Inside a robot joint a cable harness of Ø27 mm runs along the joint's axis and is twisted at its far end by up to 170° each way; this part anchors the near end, so that the twist and any pull stop there. It mounts on the flat outer face of a motor bracket, under the heads of two M5 screws that lie 22 mm to one side of the axis and 44 mm above and below it, next to a Ø57 mm opening through which the harness comes. The harness is held by a cable tie 4.8 mm wide. The joint is closed and dry, and 1,000 a year are wanted.

Two screws that are already there can hold the part, so it needs only a thin foot and something upright to tie to. Both come from one piece of 1.5 mm DC01 sheet, laser cut, bent once and zinc plated.

The foot is a strip of 10 × 100 mm that spans the opening from screw to screw. From its inner edge a tongue 14 mm wide is bent up with a 1.5 mm inner radius. Its face stands 13.5 mm from the axis, which is the harness's own radius, so the tie pulls the bundle against flat metal without shifting it sideways.

The tongue is 20 mm high. That leaves room for the 4.8 mm tie with 3 mm of metal beyond it. With straight sides, only friction would keep the tie from creeping along the tongue, or off its end, when the harness is pulled. So each side has a notch for the tie, 5.5 mm long and 1.5 mm deep, with its middle 14.6 mm above the foot's underside. The tongue keeps 11 mm of width between the notches, and 2.65 mm of metal beyond them.

The part in FreeCAD (millimetres):

```python
"""Fixed harness bracket 32. A foot with a tongue bent up beside the joint's axis; the harness is tied to the tongue."""

import math

import FreeCAD as App
import Part
from FreeCAD import Vector

CLEAR = {5: 5.5}
MOUNT, MOUNT_M = (22, 44), 5
BUNDLE = 13.5
TONGUE_T, TONGUE_W, TONGUE_FOOT = 1.5, 14, 11  # harness brackets
TONGUE_L = 20
TIE_W, TIE_END = 4.8, 3  # the cable tie's width, and the metal beyond it
TIE_NOTCH = 5.5, 1.5  # length along the tongue, and depth


def tongue_x():
    """The line of a harness bracket's screws."""
    return -BUNDLE - 2 * TONGUE_T - TONGUE_FOOT / 2


def harness_screws():
    """A fixed bracket lies under two screws of the motor bracket."""
    x, y = MOUNT
    return [(-x, -y), (-x, y)], MOUNT_M


def harness_foot():
    points, m = harness_screws()
    w, h = TONGUE_FOOT - 1, 2 * (points[1][1] + m + 1)
    foot = Part.makeBox(w, h, TONGUE_T, Vector(tongue_x() - w / 2, -h / 2, 0))
    foot = foot.makeFillet(2, [e for e in foot.Edges if e.BoundBox.ZLength > TONGUE_T / 2])
    holes = [Part.makeCylinder(CLEAR[m] / 2, TONGUE_T + 2, Vector(x, y, -1)) for x, y in points]
    return foot.cut(holes)


notch, deep = TIE_NOTCH
bend = -BUNDLE - 2 * TONGUE_T


def point(x, z):
    return Vector(x, -TONGUE_W / 2, z)


def bend_point(r, angle):
    a = math.radians(angle)
    return point(bend + r * math.cos(a), 2 * TONGUE_T + r * math.sin(a))


# The tongue's profile, from the foot round the bend and up
outer = [bend_point(2 * TONGUE_T, a) for a in (-90, -45, 0)]
inner = [bend_point(TONGUE_T, a) for a in (0, -45, -90)]
foot_low, foot_high = point(bend - 1, 0), point(bend - 1, TONGUE_T)
top_outer, top_inner = point(-BUNDLE, TONGUE_L), point(-BUNDLE - TONGUE_T, TONGUE_L)
profile = Part.Wire([
    Part.LineSegment(foot_low, outer[0]).toShape(),
    Part.Arc(*outer).toShape(),
    Part.LineSegment(outer[2], top_outer).toShape(),
    Part.LineSegment(top_outer, top_inner).toShape(),
    Part.LineSegment(top_inner, inner[0]).toShape(),
    Part.Arc(*inner).toShape(),
    Part.LineSegment(inner[2], foot_high).toShape(),
    Part.LineSegment(foot_high, foot_low).toShape(),
])
tongue = Part.Face(profile).extrude(Vector(0, TONGUE_W, 0))
bracket = harness_foot().fuse(tongue).removeSplitter()

# A notch in each side keeps the tie in place
x = -BUNDLE - TONGUE_T / 2
z = TONGUE_L - TIE_END - TIE_W / 2
notches = [
    Part.makeBox(2 * TONGUE_T, 2 * deep, notch, Vector(x - TONGUE_T, s * TONGUE_W / 2 - deep, z - notch / 2))
    for s in (-1, 1)
]

result = bracket.cut(notches)
Part.show(result)
```
